Half of a caulking gun's handle, this shell sits in the palm and closes against an opposite half over a metal core 6.4 mm thick. Taking the push rod's axis and the frame's nose face as datum, the core has two 6.7 mm holes, 48.8 mm back and 42.6 mm down, and 62.3 mm back and 122.4 mm down. Two ST2.9 × 9.5 tapping screws come through them from the other half, their heads seated 4.7 mm from the joint plane. At its top the core also carries the trigger's 13 mm pivot boss, 33.5 mm back and 33.5 mm down, and a brake spring's seat, 12.6 mm wide, 70 mm back and 36 mm down. The frame's rear post, 17 mm wide, ends 33.6 mm down, and the shell must stay below it. The other half has a rebate 1.7 mm deep inside its palm wall. Near the top, trigger cheeks 14 mm apart swing over the handle's front, and a rib in the trigger strikes the front edge 54 mm back and 122 mm down at each full squeeze. Hands are wet or gloved. Yearly need: 100,000.

Polypropylene, injection moulded in its final colour, stands knocks and sheds most sealants. The wall is 2.8 mm round a hollow back, which is 11.3 mm deep from the joint plane to fill the palm. Towards the trigger the shell thins to a 5.8 mm panel, so that the two halves together pass between cheeks 14 mm apart.

Two 6 mm bosses pass right through the core's holes and 3.2 mm beyond the joint plane. The screws therefore reach 8 mm into them and, less the point, bite over about 6 mm. The bosses also hold the handle lengthwise, to within the 0.35 mm that they have round them in the holes. The room for the core has 0.35 mm of play, bridged at four heights by 1.5 mm wide crush ribs, so the grip does not rattle.

A tongue 0.9 mm thick and 1.5 mm high runs along the palm seam into the other half's rebate and keeps the edges level under the hand. Sixteen shallow grooves across the back and low diamonds on the panel give hold to wet gloves.

The model, in CadQuery:

```python
"""Far grip."""

import math
import cadquery as cq

CAST_DRAFT, MOULD_DRAFT = 2, 1.5
ROD_D = 7
PIVOT = (33.5, -33.5)
BRAKE_X, BRAKE_THICK = 72.3, 3
BRAKE_HOLE = 7.3
BRAKE_LAND = 1.3
BRAKE_KNEE = 22
TAB_SLOPE = 32
PEG_AT = 8.5
BRAKE_FITTED = 12
BRAKE_TILT = math.degrees(math.acos(ROD_D / math.hypot(BRAKE_HOLE, BRAKE_LAND))
                          - math.atan2(BRAKE_LAND, BRAKE_HOLE))  # cocked on the rod


def shift(x, y, z=0):
    return cq.Location((x, y, z))


def turn(angle, axis=(0, 0, 1)):
    return cq.Location((0, 0, 0), axis, angle)


BRAKE = shift(BRAKE_X, 0) * turn(BRAKE_TILT) * shift((BRAKE_THICK - BRAKE_LAND) / 2, 0)
TAB = BRAKE * shift(0, -BRAKE_KNEE) * turn(TAB_SLOPE - BRAKE_TILT)
SEAT = TAB * shift(-BRAKE_THICK / 2 - BRAKE_FITTED, -PEG_AT)
CORE = 3.2
PIVOT_BOSS_D = 13
FRAME_BACK = 66.5
GRIP_TOP = -34
SEAT_PAD, SEAT_OUTLINE = 6.3, [(0, 9, 0), (-2.5, 9, 0), (-2.5, -8.5, 0), (0, -8.5, 0)]  # 6.3 is half the seat's width
CORE_OUTLINE = [(22, -29, 0), (33, -42, 5), (47, -59, 25), (60.5, -144.3, 3), (72, -144.3, 2), (82.5, -139, 2),
                (73.5, -104, 200), (65.8, -68, 30), (65.8, -48, 3), (72.8, -42.3, 1), (64, -29, 0)]
GRIP_THICK, GRIP_LAND, PANEL, PATCH, GRIP_WALL, GRIP_PLAY = 11.3, 6.3, 5.8, 7.1, 2.8, 0.35  # thicknesses
CRUSH_RIBS, CRUSH_RIB = (-56, -80, -104, -128), 1.5  # they touch the bare core, so that its coat is their squeeze
TONGUE = 0.9
TONGUE_HIGH = 1.5
TONGUE_RUN = (-134, -53)
BACK_RADIUS, BACK_SWEEP = 11, 780
BACK_OUTLINE = [(20, -20, 0), (20, -165, 0), (94, -165, 0), (77, -107, BACK_SWEEP), (69.2, -66, 20), (69.2, -51, 8), (100, -20, 0)]
SPINE_OUTLINE = [(43.5, GRIP_TOP, 2), (30.5, -49.7, 1.8), (55.5, -49.7, 14), (71.2, -147.7, 3), (86, -144.5, 4), (95, -125, 2), (95, -78, 2), (67.5, GRIP_TOP, 2)]
ROOM_OUTLINE = [(50, -36.8, 2), (51, -47.5, 2), (58.3, -51, 8), (72.8, -143.3, 2), (84, -141, 2), (95, -117, 2), (95, -83.3, 2), (66, -36.8, 2)]
PANEL_OUTLINE = [(33, -48.3, 0), (44.5, -59, 30), (56, -137, 2.5), (65, -138, 9), (71.5, -145, 0), (76, -140, 0), (62, -60, 0), (58, -45, 0), (38, -45, 0)]
PATCH_OUTLINE = [(55.5, -117.5, 5), (58, -135.7, 1.5), (65.5, -136.5, 9), (72, -143, 0), (68, -115.5, 5)]
FACET_FOOT, FACET_WIDTH, FACET_RAKE = (45.5, -45), 9.5, 6
GROOVES, GROOVE_FIRST, GROOVE_PITCH, GROOVE_R, GROOVE_DEEP, GROOVE_ARC = 16, 1.5, 4.65, 1.3, 0.8, 62
KNURL_FIELD = [(42, -52, 0), (47, -61, 0), (54.8, -114, 0), (64, -114, 0), (55.3, -60, 0), (50, -54, 0)]
KNURL_PITCH, KNURL_HIGH, KNURL_RAKE = (2.2, 3.4), 0.2, 9
GRIP_SCREWS = [(48.8, -42.6), (62.3, -122.4)]
HEAD_RECESS = 6.6
SCREW_PILOT = 2.3
PILOT_FLOOR = 5.4
GRIP_BOSS_D = 6


def outline(corners):
    """A closed wire through the corners (x, y, radius), each rounded by its radius."""
    path = cq.Workplane("XY")
    for k, (x, y, r) in enumerate(corners):
        corner = cq.Vector(x, y)
        before = (cq.Vector(*corners[k - 1][:2]) - corner).normalized()
        after = (cq.Vector(*corners[(k + 1) % len(corners)][:2]) - corner).normalized()
        half = before.getAngle(after) / 2
        start = corner + before * (r / math.tan(half))
        path = path.lineTo(start.x, start.y) if k else path.moveTo(start.x, start.y)
        if r:
            middle = corner + (before + after).normalized() * (r / math.sin(half) - r)
            end = corner + after * (r / math.tan(half))
            path = path.threePointArc((middle.x, middle.y), (end.x, end.y))
    return path.close()


def pad(profile, high, edge=0, lean=CAST_DRAFT):
    """A drafted block on the middle plane, its top edge rounded."""
    block = profile.extrude(high, taper=lean)
    if edge:
        block = block.faces(">Z").edges().fillet(edge)
    return block


def taper_pin(d, high, lean=CAST_DRAFT):
    """A cone that is d across at z = 0 and widens by lean."""
    return cq.Workplane(obj=cq.Solid.makeCone(d / 2, d / 2 + high * math.tan(math.radians(lean)), high))


def grip_spine(wall):
    """The round back of the grip with its sloping facet; with a wall, the room inside it."""
    back = outline(BACK_OUTLINE)
    if wall:
        back = back.offset2D(-wall, "intersection")
    slope = (GRIP_THICK - GRIP_LAND) / FACET_WIDTH
    rake = math.radians(FACET_RAKE)
    facet = (
        cq.Workplane(cq.Plane(origin=(*FACET_FOOT, GRIP_LAND - wall),
                              xDir=(math.cos(rake), math.sin(rake), 0),
                              normal=(math.sin(rake), -math.cos(rake), 0)))
        .polyline([(-20, 0), (0, 0), (20, 20 * slope), (-20, 20 * slope)]).close()
        .extrude(20, both=True)
    )
    return (
        pad(back, GRIP_THICK + 0.2 - wall, BACK_RADIUS - wall, MOULD_DRAFT)
        .intersect(pad(outline(ROOM_OUTLINE if wall else SPINE_OUTLINE), GRIP_THICK - wall, 1.2, MOULD_DRAFT))
        .cut(facet)
    )


def grip_room():
    """The inside of a grip half: its hollow back, and room for the frame's core, spring seat and pivot boss, less the crush ribs."""
    core = pad(outline(CORE_OUTLINE).offset2D(GRIP_PLAY, "intersection"), CORE)
    seat = pad(outline(SEAT_OUTLINE).offset2D(GRIP_PLAY, "intersection"), SEAT_PAD)
    boss = taper_pin(PIVOT_BOSS_D + 2 * GRIP_PLAY, GRIP_THICK, -CAST_DRAFT)
    ribs = (
        cq.Workplane("XY")
        .pushPoints([(FRAME_BACK, y) for y in CRUSH_RIBS])
        .box(FRAME_BACK, CRUSH_RIB, CORE, centered=(True, True, False))
        .cut(pad(outline(CORE_OUTLINE), CORE))
    )
    return (
        grip_spine(GRIP_WALL)
        .cut(taper_pin(HEAD_RECESS + 3, GRIP_THICK, MOULD_DRAFT).translate((*GRIP_SCREWS[0], 0)))
        .union(core)
        .union(cq.Workplane(obj=seat.val().moved(SEAT)))
        .union(boss.translate((*PIVOT, 0)))
        .cut(ribs)
    )


def seam_strip(wide, high):
    """A strip along the inner edge of the grip's back wall: the far half's tongue."""
    foot, top = TONGUE_RUN
    run = cq.Workplane("XY").moveTo(FRAME_BACK, (foot + top) / 2).rect(FRAME_BACK, top - foot).extrude(high)
    return (
        outline(BACK_OUTLINE).offset2D(wide - GRIP_WALL, "intersection").extrude(high)
        .cut(outline(BACK_OUTLINE).offset2D(-GRIP_WALL, "intersection").extrude(high))
        .intersect(run)
    )


def grip_shell():
    """What both halves share: the ribbed back, the thin panel that nests in the trigger, and the room inside."""
    centre = BACK_RADIUS + 0.4
    reach = centre + GROOVE_R - GROOVE_DEEP
    groove_end = (
        cq.Workplane("XY")
        .moveTo(reach, -GROOVE_R)
        .threePointArc((reach + GROOVE_R, 0), (reach, GROOVE_R))
        .close()
        .revolve(180, (reach, 0, 0), (reach, -1, 0))
    )
    groove = (
        cq.Workplane("XY")
        .moveTo(reach, 0).circle(GROOVE_R)
        .revolve(GROOVE_ARC + 10, (0, 0, 0), (0, 1, 0))
        .union(groove_end)
    )
    back = max(outline(BACK_OUTLINE).edges("%CIRCLE").vals(), key=lambda e: e.Length())
    arc_center = back.arcCenter()
    top = max(back.startPoint(), back.endPoint(), key=lambda p: p.y)
    rake = math.degrees(cq.Vector(1, 0, 0).getAngle(arc_center - top))
    rakes = [rake + math.degrees((GROOVE_FIRST + k * GROOVE_PITCH) / BACK_SWEEP) for k in range(GROOVES)]
    grooves = [
        groove.val().moved(shift(arc_center.x, arc_center.y) * turn(a) * shift(-BACK_SWEEP - centre, 0)
                           * turn(-GROOVE_ARC, (0, 1, 0)))
        for a in rakes
    ]
    return (
        grip_spine(0)
        .cut(cq.Workplane("XY").newObject(grooves))
        .union(pad(outline(PANEL_OUTLINE), PANEL, 1.2, MOULD_DRAFT))
        .union(pad(outline(PATCH_OUTLINE), PATCH, 0.5, MOULD_DRAFT))
        .cut(grip_room())
    )


def knurl():
    """The low diamonds on the grip's panel."""
    w, h = (0.47 * size for size in KNURL_PITCH)
    diamond = (
        cq.Workplane("XY")
        .polyline([(w, 0), (0, h), (-w, 0), (0, -h)]).close()
        .extrude(KNURL_HIGH, taper=73)
        .val()
    )
    field = outline(KNURL_FIELD).extrude(1, both=True).solids().val()
    grid = shift(*KNURL_FIELD[0][:2]) * turn(KNURL_RAKE)
    places = [grid * shift((i + j % 2 / 2) * KNURL_PITCH[0], -j / 2 * KNURL_PITCH[1]) for i in range(7) for j in range(40)]
    return cq.Workplane("XY").newObject(
        [diamond.moved(shift(0, 0, PANEL) * place) for place in places
         if field.isInside(cq.Vector(*place.toTuple()[0]))]
    )


grip = grip_shell()
for x, y in GRIP_SCREWS:  # the bosses pass through the core
    grip = (
        grip
        .union(taper_pin(GRIP_BOSS_D - 0.1, 2 * CORE + 0.5, 0.6).translate((x, y, -CORE)))
        .cut(taper_pin(SCREW_PILOT + 0.1, CORE + PILOT_FLOOR, -0.6).translate((x, y, -CORE)))
    )
grip = grip.union(knurl()).mirror("XY").union(seam_strip(TONGUE, TONGUE_HIGH))

result = grip
```
